This base carries the sprung slide that keeps a 2 mm tether taut, and the pulley that turns the tether upward; 100 a year. From the slide pulley's axis at rest and the chassis top (mm), a rail's foot lies at z 6 with M2 screws at x -15, 15, 45 and 75, y 0; the slide is 38 long, travels 60 toward +x and must end on 3 mm buffers at z 18; its spring, 2.2 to 9 N, hooks in at (-28, -21, 17); a sensor is screwed down at x -5 and 87, y 16; and the turning pulley, 36 across and 7 wide on a 4 x 13 x 5 bearing, has its axis along y through (104, 16, 43). M3 standoffs, 4.2 across, end at z 6 at (-25, 24), (55, -13) and (117, -20), and the tether may pull with 20 N and also go slack.

Rail, stops, spring and turning pulley must agree with each other, so I make their supports one piece in sintered PA12, on a plate 158 x 60 x 6 mm.

At 20 N the tether pulls the slide with 40 N, of which the spring takes 9. The stop block, 12 wide and 6 mm thick, gets 31 N at 12 mm: 31 x 12 / 72 = 5 MPa.

The turning pulley stands on an upright 24 mm wide at its foot and 10 mm thick. A curved wall 0.7 mm from the pulley's rim keeps a slack 2 mm tether in the groove.

Plastic alone would hold M2 threads poorly, so the rail's holes take metal inserts. Round each standoff the plate is raised 0.5 mm, so the screws clamp the plastic and don't bottom on the standoffs. I give each a 7 mm washer, 0.5 mm thick, for that: a bare M3 head, 5.7 across, covers the 4.5 mm hole by only 0.6 mm, and 500 N on those 10 mm2 is 50 MPa, at which PA12 yields; under the washer it is 22 MPa. Washer and raised ring take 1 mm of the screw, so an M3 x 6 still has 5 mm of thread in its standoff. The spring hooks into a 2 mm eye in a 2 mm wall.

The part in FreeCAD (millimetres):

```python
"""Tension base, in the whole station's coordinates: the brief's datum, the slide pulley's axis at rest on the chassis top, lies at (-165, 26, 17)."""

import FreeCAD as App
import Part
from FreeCAD import Vector

WALL = 5
RIB_H = 10
EXIT_X, EXIT_Y = -45, 42
STANDOFF_D = 4.2
SHEET = 2
TRAY_Z = RIB_H + WALL
FLOOR = TRAY_Z + SHEET
SHEAVE_PITCH = 32
SHEAVE_D = 36
SHEAVE_W = 7
SHEAVE_BEARING, LAND_D, LAND_H = (4, 13, 5), 6.8, 2  # bearing 624
CABLE_Z = 44
KEEPER_GAP, KEEPER_T = 0.7, 2.5
SHEAVE_Y = EXIT_Y - SHEAVE_PITCH / 2
SLIDER_X = -165
SLIDER_TRAVEL = 60
SLIDER_HALF = 19
RAIL_TOP = 8
RAIL_PITCH = 15
RAIL_X = SLIDER_X + SLIDER_TRAVEL / 2
BASE_X, BASE_Y, BASE_T, BASE_PAD = (-198, -40), (-2, 58), 6, 0.5
BASE_BOLTS = [(-190, 50), (-110, 13), (-48, 6)]
BUFFER = (6, 3)
SPRING_Y = 5
SPRING_Z = 34
SPRING_X = -193
HOOK_WALL = 2
HOOK_OVER = 3
SENSOR_X, SENSOR_Y, SENSOR_PITCH = -124, 42, 92
PILOT = 1.7
X, Y, Z = Vector(1, 0, 0), Vector(0, 1, 0), Vector(0, 0, 1)


def cylinders(d, starts, way, length):
    return [Part.makeCylinder(d / 2, length, Vector(*p), way) for p in starts]


def boss(piece, d, starts, way, length):
    """Round bosses on the piece that is being built."""
    return piece.fuse(cylinders(d, starts, way, length))


def bore(piece, d, starts, way, length):
    """Holes in the piece that is being built."""
    return piece.cut(cylinders(d, starts, way, length))


def block(xs, ys, zs):
    """A block between two values of x, of y and of z."""
    (x0, x1), (y0, y1), (z0, z1) = sorted(xs), sorted(ys), sorted(zs)
    return Part.makeBox(x1 - x0, y1 - y0, z1 - z0, Vector(x0, y0, z0))


def rounded_block(xs, ys, zs, r):
    """A block with its upright edges rounded."""
    b = block(xs, ys, zs)
    upright = [e for e in b.Edges if e.BoundBox.ZLength > (max(zs) - min(zs)) / 2]
    return b.makeFillet(r, upright)


def level(spots, z):
    return [(x, y, z) for x, y in spots]


def sheave_seat(piece, at, way):
    """The land on which a pulley's bearing is clamped, and the hole for its insert. at: the pulley's middle; way: toward the seat."""
    face = Vector(*at) + way * (SHEAVE_BEARING[2] / 2)
    piece = boss(piece, LAND_D, [face], way, LAND_H + 0.5)
    return bore(piece, 5, [face], way, 7.5)


SHEAVE_BACK = SHEAVE_BEARING[2] / 2 + LAND_H


def keeper(place, span, floor):
    """A wall round a pulley's wrap, so near its rim that a slack tether can't leave the groove. place: z toward the pulley's screw, x toward the wall."""
    r, top = SHEAVE_D / 2 + KEEPER_GAP, SHEAVE_W / 2
    profile = [(5, -SHEAVE_BACK), (5, -SHEAVE_BACK - floor), (r + KEEPER_T, -SHEAVE_BACK - floor), (r + KEEPER_T, top), (r, top), (r, -SHEAVE_BACK)]
    points = [Vector(px, 0, pz) for px, pz in profile]
    wall = Part.Face(Part.makePolygon(points + points[:1])).revolve(Vector(0, 0, 0), Z, span)
    turn = App.Placement(Vector(0, 0, 0), App.Rotation(Z, -span / 2))
    return wall.transformed((place * turn).toMatrix())


BASE_TOP = FLOOR + BASE_T
BLOCK_Z = BASE_TOP + RAIL_TOP
BUFFER_Z = BLOCK_Z + 4
RAIL_BOLTS = [(RAIL_X + k * RAIL_PITCH, SHEAVE_Y) for k in (-3, -1, 1, 3)]
SENSOR_BOLTS = [(SENSOR_X + s * SENSOR_PITCH / 2, SENSOR_Y) for s in (-1, 1)]
EXIT_SHEAVE = (EXIT_X - SHEAVE_PITCH / 2, EXIT_Y, CABLE_Z + SHEAVE_PITCH / 2)
STOP_X = (SLIDER_X - SLIDER_HALF - BUFFER[1], SLIDER_X + SLIDER_TRAVEL + SLIDER_HALF + BUFFER[1])

x, y, z = EXIT_SHEAVE
base = rounded_block(BASE_X, BASE_Y, (FLOOR, BASE_TOP), 2)
base = base.cut(rounded_block((-63 - 11, -63 + 11), (25 - 13, 25 + 13), (FLOOR, BASE_TOP), 4))
for face, s in zip(STOP_X, (-1, 1)):
    base = base.fuse(block((face, face + 6 * s), (SHEAVE_Y - 6, SHEAVE_Y + 6), (BASE_TOP, BUFFER_Z + BUFFER[0] / 2)))
base = base.fuse(block((BASE_X[0], SPRING_X), (SPRING_Y - 5, SPRING_Y + 5), (BASE_TOP, SPRING_Z + HOOK_OVER)))
base = base.cut(block((BASE_X[0], SPRING_X - HOOK_WALL), (SPRING_Y - 5, SPRING_Y + 5), (SPRING_Z - HOOK_OVER, CABLE_Z)))
base = bore(base, 2, [(BASE_X[0], SPRING_Y, SPRING_Z)], X, 5)  # eye for the spring's hook

back = y + SHEAVE_BACK
sides = Part.makePolygon([Vector(x - 7, back, z), Vector(x - 12, back, BASE_TOP), Vector(x + 12, back, BASE_TOP), Vector(x + 7, back, z)])
crown = Part.Arc(Vector(x + 7, back, z), Vector(x, back, z + 7), Vector(x - 7, back, z)).toShape()
base = base.fuse(Part.Face(Part.Wire(sides.Edges + [crown])).extrude(Y * 10))
base = base.fuse(keeper(App.Placement(Vector(*EXIT_SHEAVE), App.Rotation(X - Z, X + Z, -Y, "ZXY")), 50, 3))
base = base.removeSplitter()
base = sheave_seat(base, EXIT_SHEAVE, Y)
base = boss(base, 9, level(BASE_BOLTS, BASE_TOP), Z, BASE_PAD)  # the screws clamp these through 7 mm washers, and stay clear of their standoffs
base = bore(base, STANDOFF_D + 0.3, level(BASE_BOLTS, FLOOR), Z, BASE_T + BASE_PAD)
base = bore(base, 3, level(RAIL_BOLTS, FLOOR), Z, BASE_T)
base = bore(base, PILOT, level(SENSOR_BOLTS, FLOOR), Z, BASE_T)

result = base.removeSplitter()
Part.show(result)
```
